In a robot's spring balancer a ground steel rod, 49.85 mm in diameter, slides about 160 mm in and out through the housing's cap, and this guide keeps it straight. Taking the cap's seating face as zero and outward as positive, the cap has a 70 mm bore from −24 to 23 mm and a radial grease passage at 10; a 50 × 60 × 7 mm rod wiper must sit flush with the outer face, and inside the cap a coil spring leaves 136 mm of free diameter. The springs press on a plate at the rod's inner end, up to 458 mm inward of zero. Allow 1 kN of side load, about a twentieth of the springs' force, with slow reversing motion and 300 pieces a year.

Slow reversing motion under grease suits phosphor bronze on a ground steel rod. The guide is turned from bronze tube, with bore and press seat cut in one chucking so that they are concentric.

It extends inward to −90, which gives 95 mm of bearing length. At 1 kN the mean pressure is 1,000 / (50 × 95) = 0.2 MPa. If the side load acts at the springs' plate, up to 415 mm from the middle of the bearing length, it also tilts the rod, which adds 6 × 1,000 × 415 / (50 × 95²) = 5.5 MPa at the guide's end. Greased phosphor bronze carries these 5.7 MPa in slow motion. Inside the cap the diameter is 84 mm, well clear of the spring, and the step to 70 mm stops against the cap's inner face.

The press fit is 0.09 mm and closes the bore by about 0.07 mm within the cap, so 0.15 mm of play before pressing leaves about 0.08 mm there. The 66 mm that stand free inside are not squeezed, and keep up to 0.15 mm.

The wiper's pocket closes too, by about 0.08 mm. Turned to 60.00 mm, it would end at 59.92 mm, too tight for the wiper's 60 H8 seat. So it is turned to 60.10 mm before the guide is pressed in, which leaves 60.02 mm.

A groove round the outside at 7 to 13 mm meets the grease passage wherever the guide is turned. A 4 mm hole leads from it to a 53 mm relief behind the wiper's pocket, and a cone leads the grease on to the rod.

The part in CadQuery (millimetres):

```python
"""Rod guide."""

import cadquery as cq

LEAD = 1            # lead-in chamfer of seats and spigots
BUSH_FIT = 0.09     # of the rod guide, whose bore closes by 0.07 within the cap
WIPER_FIT = 0.1     # of the wiper's pocket, which closes by 0.08 within the cap

CAN_CAP_T = 23
ROD_D = 50
GUIDE_D = 70
CAP_FACE = -14 - 10
ROD_WIPER, GUIDE_GROOVE = (ROD_D, 60, 7), (7, 13)
GUIDE_SEAT, WIPER_SEAT, WIPER_Z = (GUIDE_D + BUSH_FIT) / 2, (ROD_WIPER[1] + WIPER_FIT) / 2, CAN_CAP_T - ROD_WIPER[2]

# A half section (radius, z), to be revolved about Z.
GUIDE = [
    (ROD_D / 2, -90 + LEAD), (ROD_D / 2 + LEAD, -90),
    (42 - 2, -90), (42, -90 + 2),
    (42, CAP_FACE), (GUIDE_SEAT, CAP_FACE),
    (GUIDE_SEAT, GUIDE_GROOVE[0]), *((GUIDE_D / 2 - 2, z) for z in GUIDE_GROOVE), (GUIDE_SEAT, GUIDE_GROOVE[1]),
    (GUIDE_SEAT, CAN_CAP_T - LEAD), (GUIDE_SEAT - LEAD, CAN_CAP_T),
    (WIPER_SEAT + 0.5, CAN_CAP_T), (WIPER_SEAT, CAN_CAP_T - 0.5),
    (WIPER_SEAT, WIPER_Z), (ROD_D / 2 + 1.5, WIPER_Z),
    (ROD_D / 2 + 1.5, GUIDE_GROOVE[0]), (ROD_D / 2, GUIDE_GROOVE[0] - 2),
]

GUIDE_HOLE = (
    cq.Workplane("XZ", origin=(0, GUIDE_D / 2, sum(GUIDE_GROOVE) / 2))
    .circle(4 / 2)
    .extrude((GUIDE_D - ROD_D) / 2)
)

result = (
    cq.Workplane("XZ")
    .polyline(GUIDE)
    .close()
    .revolve(360, (0, 0), (0, 1))
    .cut(GUIDE_HOLE)
)
```
